Four keys of a rain-proof remote, in one piece, between the circuit board and the front shell. Heights are from the board's top face.

- Shell: inner face at 5, 2 mm thick, with four 14.1 mm holes at ±28.5 and ±12.5 mm. A printed film brings the face to 7.5, and a rim round it stands at 9. Keys should stand above the film but below that rim.
- Push switches on the board under each key, 5.3 mm tall.
- A lamp on the board shines out through a window 20 × 5.5 mm, centred 12.5 mm below the middle, between the lower keys.
- Shell bosses of 6 mm stand at ±45 and ±21 mm; stay clear of them.
- Water that enters the key holes or runs round the window must not reach the board.
- It has to work with cold hands and in frost. 1,000 a year.

Water will come through the key holes, so the part is a closed lid over the switches and not four loose keys. Silicone stays soft in frost, and compression moulding makes mat and keys in one.

The mat is 80 × 46 mm, which stops 2 mm short of the nearest boss. It is a shallow box with 1 mm walls that stand on the board and hold its top against the shell's inner face at 5 mm. Round the top edge runs a bead 0.8 mm wide and 0.4 mm high. Closing the case squashes it against the shell, and that shuts off all the holes at once.

There is no opening for the lamp. The silicone is translucent, and the light passes through it.

Each key is 13.5 mm across, with 0.3 mm of room in its hole, and ends at 8.5 mm. That is 1 mm above the film and 0.5 mm below the rim. Inside, a 3.5 mm plunger reaches down to the switch's top at 5.3 mm, so there is no dead travel.

The part in CadQuery (millimetres):

```python
"""Keypad. The mat has no opening; it is translucent, and the lamp shines through it.

Z = 0 lies 5 mm below the board's top face, so every level in Z is 5 mm more than in the brief. SWITCH_H counts from the board, as there.
"""

import cadquery as cq

FILM_T = 0.5
BOARD_T = 1.6
HAND_WALL = 2
HAND_FRONT = ((0, 67, 31), (7, 66.7, 30.7), (14, 59, 27.5))  # height, half length and half width
FACE_SUNK = 2
FACE_Z = HAND_FRONT[-1][0] - FACE_SUNK
KEY_GRID, KEY_D, KEY_PROUD = (57, 25), 13.5, 1  # the keys stay below the rim
MAT_BEAD = (0.8, 0.4)
HAND_BOARD_Z = 3.4
MAT, MAT_T, SWITCH_H, PLUNGER_D = (80, 46), 1, 5.3, 3.5


def corners(x, y):
    return [(a * x, b * y) for a in (1, -1) for b in (1, -1)]


KEY_PLACES = corners(KEY_GRID[0] / 2, KEY_GRID[1] / 2)
HAND_CEILING = FACE_Z - HAND_WALL
HAND_BOARD_TOP = HAND_BOARD_Z + BOARD_T
KEY_TOP = FACE_Z + FILM_T + KEY_PROUD


def mat_plate(wall, z, height):
    return (
        cq.Workplane("XY", origin=(0, 0, z))
        .rect(MAT[0] - 2 * wall, MAT[1] - 2 * wall)
        .extrude(height)
        .edges("|Z")
        .fillet(4 - wall)
    )


def keypad_form(wall):
    keys = (
        cq.Workplane("XY", origin=(0, 0, HAND_BOARD_TOP))
        .pushPoints(KEY_PLACES)
        .circle(KEY_D / 2 - wall)
        .extrude(KEY_TOP - HAND_BOARD_TOP - wall)
    )
    return (
        mat_plate(wall, HAND_BOARD_TOP, HAND_CEILING - HAND_BOARD_TOP - wall)
        .union(keys)
        .faces(">Z")
        .edges()
        .fillet(1.3 - wall)
    )


keypad = keypad_form(0).cut(keypad_form(MAT_T))

for x, y in KEY_PLACES:  # plungers on the switches
    plunger = cq.Solid.makeCone(
        PLUNGER_D / 2,
        PLUNGER_D / 2 + 0.2,
        KEY_TOP - HAND_BOARD_TOP - SWITCH_H - MAT_T,
        pnt=cq.Vector(x, y, HAND_BOARD_TOP + SWITCH_H),
    )
    keypad = keypad.union(cq.Workplane(obj=plunger))

bead = mat_plate(0, HAND_CEILING, MAT_BEAD[1]).cut(mat_plate(MAT_BEAD[0], HAND_CEILING, MAT_BEAD[1]))

result = keypad.union(bead)
```
